A window cleaning robot sprays water through two vibrating mesh discs. Each needs a seat that holds it, seals it and lets it vibrate. Measure from the floor of the seat's pocket, on its axis.

- Disc: 16 mm across, 0.8 mm thick, driven at 110 kHz. Its middle 8 mm must stay free on both faces.
- Solder tab on the disc's edge: 3.4 mm wide, 0.4 mm thick at the middle of the disc's thickness, reaching 9.5 mm from the centre, with two wires.
- Pocket: at least 20 mm across, with a 9 mm spray opening in its floor.
- A key 3.8 mm wide and up to 1.1 mm high stands at the pocket's rim, from 8.3 mm outward, on the tab's side.
- A rigid ring, 11 mm inside and 15.6 mm outside, closes down to 2.8 mm above the floor.
- Water stands on the ring's side and may leave only through the mesh.
- Two per robot: 100,000 a year.

A disc that must vibrate and yet be sealed wants a soft grip at its edge only. The seat is a silicone ring, pressed in a mould: 19.4 mm outside, so that it drops into the pocket, with a 9 mm bore that leaves the mesh free.

A groove of 16 x 0.8 mm halfway up holds the disc between two lips of 1.2 mm each. The ring is stretched over the disc, just as it strips off the pin that forms the groove.

It is 3.2 mm high where the clamp leaves 2.8 mm. The disc doesn't give, so the two lips share 0.4 mm of squeeze over 2.4 mm of silicone, or 17 per cent. That seals both faces without a hard clamp on the disc.

One notch, 4 mm wide, cuts through the rim. It lets the solder tab and wires out and fits over the pocket's key, so the seat can't turn and pull on them.

The tab passes over the key. Clamped, each lip is 1 mm high, which puts the tab's underside 1.2 mm above the floor. That is only 0.1 mm over a key 1.1 mm high, no more than a moulded lip may vary, and the tab could rest on it and hamper the disc. So the pocket's designer is asked to make the key 0.3 mm lower, up to 0.8 mm high. That leaves 0.4 mm under the tab, and the key still stands in the notch of the 1 mm lip. The model below holds only the seat, whose notch fits the lower key too.

The model, in build123d:

```python
"""Atomiser seat. Its upper face is z = 0, and the pocket's floor is at z = -3.2."""

import math
from build123d import *

SEAT_D, SEAT_H, SEAT_BORE, DISC_D, DISC_T = 19.4, 3.2, 9, 16, 0.8


def tan(degrees):
    return math.tan(math.radians(degrees))


class Post(BasePartObject):
    """A round boss, hole or core pin from z0 to z1. It is d across at z1, and wider toward z0 by the draft."""

    def __init__(self, d, z0, z1, draft=0.0, mode=Mode.ADD):
        high, plane = abs(z1 - z0), Plane((0, 0, z0), x_dir=(1, 0, 0), z_dir=(0, 0, z1 - z0))
        solid = Solid.make_cone(d / 2 + high * tan(draft), d / 2, high, plane) if draft else Solid.make_cylinder(d / 2, high, plane)
        super().__init__(solid, mode=mode)


with BuildPart() as seat:
    Post(SEAT_D, 0, -SEAT_H)
    Post(SEAT_BORE, 0, -SEAT_H, mode=Mode.SUBTRACT)
    Post(DISC_D, (DISC_T - SEAT_H) / 2, (-DISC_T - SEAT_H) / 2, mode=Mode.SUBTRACT)
    with Locations((DISC_D / 2 + 1.5, 0, -SEAT_H / 2)):
        Box(4, 4, SEAT_H, mode=Mode.SUBTRACT)  # way out for the leads

result = seat.part
```
